Each side of a machine body has two of these lengthwise rails between its front and rear posts: one on the floor plate, one as the sill of a side door. Lengths are from the front post's rear face, widths inward from the body's outer side, heights from the shop floor.

- The posts stand 1,213.6 mm apart and fill 4.8 to 36.5 mm of the width. A side plate lies against posts and rails.
- The floor plate's top is at 153.4 mm. The door opening starts at 540 mm.
- A door switch stands on each sill, its base at 535.4 mm. Its two M4 screws are 133.4 and 155.4 mm along and 27.5 mm in, and reach 4 mm below the base. The body's two sides are mirrored.
- Load: half of the 850 kg machine, 4.2 kN, spread along one lower rail.
- Indoor use, 240 a year.

Four places call for a rail of the same length, so I make one part that fits them all. It is S235 tube, 50.8 mm high and 31.75 mm wide with 4.76 mm walls, sawn square to 1,213.6 mm and welded between the posts. At the posts' own width, it lets the side plate lie flat against both.

If a lower rail carried its load without help from the floor plate, the middle would see 4,170 N x 1,214 mm / 8 / 7,800 mm3 = 81 MPa.

The switch sits 6.9 mm inboard of the tube's middle. I tap two pairs of M4 holes in the top wall, 6.9 mm to each side, so the same rail works left and right. The wall gives the screws their full 4 mm of thread. On the lower rails the holes stay unused. In every rail they let hot gas out during welding, so no separate vent is needed.

The model, in build123d:

```python
"""Side rail. The origin is the middle of the tube's front end, at the front post's rear face; y runs to the rear, z up.

It lies 20.6 mm in from the body's outer side, and 178.8 mm (lower rail) or 510 mm (sill) above the shop floor.
"""

from build123d import *

Z = Vector(0, 0, 1)
ADD = Mode.ADD
CUT = Mode.SUBTRACT


def both(half, middle=0):
    return middle - half, middle + half


def grid(xs, ys):
    return [(x, y) for x in xs for y in ys]


def rect(xs, ys, r=0):
    return [(xs[0], ys[0], r), (xs[1], ys[0], r), (xs[1], ys[1], r), (xs[0], ys[1], r)]


def spot(point, way=Z, across=None):
    """A place whose z points that way, and whose x points across."""
    return Location(Plane(point, x_dir=across, z_dir=way))


PLATE = 4.76
TUBE, TUBE_W, TUBE_WALL, TUBE_R = 50.8, 31.75, 4.76, 6  # frame tubes
LENGTH = 1320
INTERLOCK_SCREW_X = both(11)
INTERLOCK_Y = 200
SWITCH_DEPTH = 27.5


def sketch(corners):
    """A face through (x, y) or (x, y, radius) corners."""
    with BuildSketch(mode=Mode.PRIVATE) as face:
        Polygon(*[c[:2] for c in corners], align=None)
        for x, y, radius in (c for c in corners if len(c) > 2 and c[2]):
            fillet(face.vertices().sort_by_distance((x, y, 0))[0], radius)
    return face.sketch


def raise_face(face, start, end, plane=Plane.XY, mode=ADD):
    extrude(plane.offset(start) * face, end - start, dir=plane.z_dir, mode=mode)


def prism(corners, start, end, plane=Plane.XY, mode=ADD):
    raise_face(sketch(corners), start, end, plane, mode)


def peg(d, points, way, length, mode=ADD):
    with Locations(*[spot(p, way) for p in points]):
        Cylinder(d / 2, length, align=(Align.CENTER, Align.CENTER, Align.MIN), mode=mode)


def drill(d, points, way, depth):
    peg(d, points, way, depth, CUT)


def tube(w, h, start, end, plane=Plane.XY, wall=TUBE_WALL, r=TUBE_R):
    prism(rect(both(w / 2), both(h / 2), r), start, end, plane)
    prism(rect(both(w / 2 - wall), both(h / 2 - wall), r - wall), start, end, plane, CUT)


with BuildPart() as rail:
    tube(TUBE, TUBE_W, 0, LENGTH - 2 * TUBE - PLATE, Plane.ZX)
    drill(4, [(x, INTERLOCK_Y + y - TUBE - PLATE, TUBE / 2) for x, y in grid(both(SWITCH_DEPTH - PLATE - TUBE_W / 2), INTERLOCK_SCREW_X)], -Z, TUBE_WALL)

result = rail.part
```
